This piece joins a robot's horizontal girder to the plate on which the robot stands. Heights are from the plate's top face, and x and y from its centre.

The girder runs along y with its underside at 269 mm. It is 200 mm wide, with 5 mm webs and 10 mm corner radii. Two 5 mm cheek plates will be welded flat against the sides of both the girder and your piece, and carry most of the moment between them.

The foot plate is 220 mm in x and 340 mm in y. Its M16 bolts stand at y = ±135 with 34.5 mm flanges, and a spanner has to reach them from above.

For a crash, allow 12 kN·m along y or 5.5 kN·m along x, with 4.6 kN of weight. Indoor use; 150 a year.

The cheeks must lie flat on girder and column alike, so the column has to be 200 mm wide in x. A square 200 x 200 x 5 hollow section gives that from stock, and puts its walls in line with the girder's webs.

In y it ends at ±100 mm. The bolt flanges begin at 117.7 mm, so nearly 18 mm stays free beside each.

The section modulus is about 241,000 mm³. The two moments give 50 and 23 MPa, and 73 MPa if they ever came together, even if the cheeks took nothing. S235 is enough.

The tube is sawn square at 269 mm, welded in, and painted with the frame. Its two side walls end under the girder's rounded corners, where a gap opens from 1.3 mm at the wall's inner face to 10 mm at its outer face. The weld has to fill this gap, and is ground flush before the cheeks go on.

CAD program (build123d, mm):

```python
"""Foot column."""

from functools import cache
from build123d import *

Z = Vector(0, 0, 1)
PAD = (220, 340, 18)
BEAM, TOP_PLATE = (200, 120, 5), (180, 10)
RAIL_Z = 564
SEAT_DEPTH = 3
BEAM_TOP = RAIL_Z + SEAT_DEPTH
BEAM_Z = BEAM_TOP - TOP_PLATE[1] - BEAM[1] / 2
GIRDER = (200, 150, 5)
GIRDER_Z = BEAM_Z - (BEAM[1] + GIRDER[1]) / 2
FOOT = (200, 200, 5)  # its walls stand under the girder's webs
FOOT_H = GIRDER_Z - GIRDER[1] / 2 - PAD[2]


def hollow_section(size, length, plane=Plane.XY, way=Z):
    """Cold-formed tube: the corners' outer radius is twice the wall."""
    width, height, wall = size
    with BuildSketch(plane) as section:
        RectangleRounded(width, height, 2 * wall)
        RectangleRounded(width - 2 * wall, height - 2 * wall, wall, mode=Mode.SUBTRACT)
    extrude(section.sketch, length, dir=way)


@cache
def make_foot_column():
    with BuildPart() as part:
        hollow_section(FOOT, FOOT_H)
    return part.part


result = make_foot_column()
```
